Under the rear hatch of an unmanned sprayer, a window in the equipment tray, 112 mm fore and aft by 250 mm across, gives access to the pump and valve below; this part covers it, carries a 150 g servo hub and must lift out with the hub on it. From the window's centre, the tray offers M4 threads 65 mm ahead and 65 mm aft, the hub's two M4 holes lie 17 mm ahead, 46 mm to the left and 66 mm to the right, four leads up to 4 mm thick go down 43 mm aft between 42 mm left and 20 mm right, and the pump's and valve's leads pass the tray 44 to 70 mm ahead and 85 to 135 mm right. Other units stand 77 mm ahead and aft, and ten are needed yearly. The hatch's frame leaves an opening of 292 mm fore and aft by 216 mm across, narrowed to 180 mm between its screw ears.

The hub weighs 150 g, so strength decides nothing here; access does. A flat 6 mm plywood board, laser-cut to 147 × 270 mm, overlaps the window by 10 mm at the sides and 17 to 18 mm at the ends, and stays clear of the units ahead and aft. It is wider than the hatch's opening, so it does not come straight up: tipped and turned a quarter, it passes with 22 mm to spare in length and 33 mm between the ears.

Two 4.5 mm holes take the screws into the tray, so two screws free the lid. The hub's bolts go into M4 tee nuts pressed in from below. Their 5.5 mm barrels suit the 6 mm board, and their flanges hang inside the window.

A slot of 26 × 110 mm lets the four leads down behind the hub. It is closed all round, so they must be unplugged before the lid comes right away. The right front corner is notched where the pump's and valve's leads pass the tray, so the lid lifts without unthreading them.

The part in build123d (millimetres):

```python
"""Tray lid. Lifts out with the servo hub, so that pump and valve can be changed through the rear hatch.

X runs aft and y to the right; the window's centre lies at x = 1442, y = 0, and the lid's underside on z = 0.
"""

from build123d import *

Z = Vector(0, 0, 1)
PLY_MID = 6
LID = (1369, 1516, -135, 135)
LID_SCREWS = ((1377, 0), (1507, 0))
UNITS = {
    "Generator controller": ("front", 540, -52, ((0, -42), (0, 42))),
    "Ignition": ("front", 540, 72, ((0, -42), (0, 42))),
    "Fuel pump": ("shelf", 895, -392, ((-42, 0), (42, 0))),
    "Header tank": ("shelf", 1030, -392, ((-55, 0), (55, 0))),
    "Spray pump": ("pump", 1440, -75, [(x, y) for x in (-45, 45) for y in (-42, 42)]),
    "Spray valve": ("pump", 1470, 70, ((0, -32), (0, 32))),
    "Servo hub": ("lid", 1425, 10, ((0, -56), (0, 56))),
}
TEE_NUTS = {3: (4.5, 13), 4: (5.5, 15)}  # barrel, flange


def patch(x0, x1, y0, y1, radius=0.0, mode=Mode.ADD):
    """A rectangle between these limits, in the sketch at hand."""
    with Locations(((x0 + x1) / 2, (y0 + y1) / 2)):
        size = abs(x1 - x0), abs(y1 - y0)
        RectangleRounded(*size, radius, mode=mode) if radius else Rectangle(*size, mode=mode)


def cut_out(x0, x1, y0, y1, radius=0.0):
    patch(x0, x1, y0, y1, radius, Mode.SUBTRACT)


def holes(diameter, points):
    with Locations(*points):
        Circle(diameter / 2, mode=Mode.SUBTRACT)


def flat(sketch, thickness):
    """The sketch as a plate from z = 0 up."""
    with BuildPart() as plate:
        extrude(sketch.sketch, thickness, dir=Z)
    return plate.part


def unit_holes(tray):
    return [(x + dx, y + dy) for on, x, y, spots in UNITS.values() if on == tray for dx, dy in spots]


with BuildSketch() as plan:
    patch(*LID, 8)
    holes(4.5, LID_SCREWS)
    holes(TEE_NUTS[4][0], unit_holes("lid"))
    cut_out(1470, 1496, -55, 55, 12)
    cut_out(1340, 1398, 85, 160, 12)

result = flat(plan, PLY_MID)
```
